Loose covers over a hot extruder barrel need something to stand on along the operator's side. They are 1 mm sheet, 156 mm wide outside, and weigh about 4 kg in all, half of it on this side. Measured along the barrel from the first bearer, the covers reach from 16 to 880 mm. M4 screws hold the piece at 0 and 704 mm, and a small terminal block hangs from it at 847 mm; all three screws lie 86 mm from the barrel's centreline. The covers are lifted off by hand, often, and must find their place again without fasteners. Make 40 a year.

The covers need a ledge and a stop, and an angle gives both. A 20 mm flange carries the cover's lower edge, and a 16 mm upright stands inside the cover's wall with 2 mm of play, so a cover drops on easily and cannot slide in toward the barrel.

The upright also makes the rail stiff. Its second moment is about 1,500 mm⁴, but an angle that nothing holds sideways bends askew, and only some 900 mm⁴ of that counts. With 20 N spread along it, the 704 mm span sags roughly 0.4 mm; the flat flange alone would sag over sixty times as much.

It is 2 mm stainless 304, laser-cut and folded once, 888 mm long. The 4.5 mm screw holes lie 8 mm outside the covers, so the screw heads stay clear of them. Hands pass these edges at every cleaning, so both free edges are chamfered 0.3 mm.

The part in build123d (millimetres):

```python
"""Front cover rail."""

from functools import cache
from build123d import *

X, Y, Z = Vector(1, 0, 0), Vector(0, 1, 0), Vector(0, 0, 1)
CUT = Mode.SUBTRACT
CLEAR = {3: 3.4, 4: 4.5, 5: 5.5, 6: 6.6, 8: 9, 10: 11, 12: 13.5}  # ISO 273, medium
SHEET_EDGE = 0.3


def at(point, axis=Z, turn=0):
    """The place of a piece whose own z runs along axis. Its own x lies along y if the axis is x, else along x."""
    axis = Vector(axis).normalized()
    first = Y if abs(axis.X) > 0.999 else X
    return Plane(point, first - axis * first.dot(axis), axis).location * Rot(Z=turn)


GEAR_X = 522
CASE_L = 316
LANTERN_X = GEAR_X + CASE_L
LANTERN_L = 132
BARREL_X, SEGMENT_L, SEGMENTS = LANTERN_X + LANTERN_L, 124, 7
BARREL_L = SEGMENTS * SEGMENT_L
COVER_W = 156
COVER_SHEET = 1
RAIL_T = 2
RAIL_SCREW_Y = 86
BEARER_X = 956
RAIL_L = BARREL_X + BARREL_L - BEARER_X + 6
SUPPORT_X = 1660
SENSOR_BLOCK_X = 1803


def across(x):
    """Sketch plane (y, z) at x; it extrudes toward +x."""
    return Plane.YZ.offset(x)


def prism(points, plane, amount, mode=Mode.ADD, r=0):
    """Extrudes an outline. A corner's third number, or else r, is its radius."""
    with BuildSketch(plane) as sketch:
        flat = [p[:2] for p in points]
        area = sum(a[0] * b[1] - a[1] * b[0] for a, b in zip(flat, flat[1:] + flat[:1]))
        Polygon(*(flat if area > 0 else flat[::-1]), align=None)
        for p in points:
            if radius := (p[2] if len(p) > 2 else r):
                fillet(sketch.vertices().sort_by_distance((p[0], p[1], 0))[0], radius)
    extrude(sketch.sketch, amount, dir=plane.z_dir, mode=mode)


def rods(d, starts, axis, length, mode=Mode.ADD):
    with Locations(*[at(p, axis) for p in starts]):
        Cylinder(d / 2, length, align=(Align.CENTER, Align.CENTER, Align.MIN), mode=mode)


def holes(d, mouths, axis, depth):
    rods(d, mouths, axis, depth, CUT)


def break_sides(section, length):
    """Chamfers the two free edges of a folded section, which are so long."""
    sides = section.faces().filter_by(GeomType.PLANE).filter_by(lambda face: abs(face.bounding_box().size.X - length) < 1).sort_by(SortBy.AREA)[:2]
    chamfer(sides.edges().filter_by(Axis.X), SHEET_EDGE)


def folded(points, t, plane, width, r=None):
    """Bent sheet: points run along one face, and the metal lies to their left. r is the inside radius."""
    r = r or t
    line = [Vector(*p[:2]) for p in points]
    ways = [(b - a).normalized() for a, b in zip(line, line[1:])]
    near, far = [], []
    for k, p in enumerate(line):
        a, b = ways[max(k - 1, 0)], ways[min(k, len(ways) - 1)]
        q = p + Z.cross(a + b) * (t / (1 + a.dot(b)))
        turn, inside = a.cross(b).Z, points[k][2] if len(points[k]) > 2 else r
        radii = (0, 0) if abs(turn) < 1e-9 else (inside + t, inside) if turn > 0 else (inside, inside + t)
        near.append((p.X, p.Y, radii[0]))
        far.append((q.X, q.Y, radii[1]))
    prism(near + far[::-1], plane, width)


def folded_cover_rail(hand):
    heel = COVER_W / 2 - COVER_SHEET - 2 * RAIL_T
    section = [(heel, 16), (heel, 0), (RAIL_SCREW_Y + 7, 0)]
    with BuildPart() as part:
        folded([(hand * y, z) for y, z in section[::hand]], RAIL_T, across(-8), RAIL_L)
        holes(CLEAR[4], [(x - BEARER_X, hand * RAIL_SCREW_Y, 0) for x in [BEARER_X, SUPPORT_X] + [SENSOR_BLOCK_X] * (hand < 0)], Z, RAIL_T)
    return part.part


@cache
def make_cover_rail(hand):
    with BuildPart() as part:
        add(folded_cover_rail(hand))
        break_sides(part, RAIL_L)
    return part.part


result = make_cover_rail(-1)
```
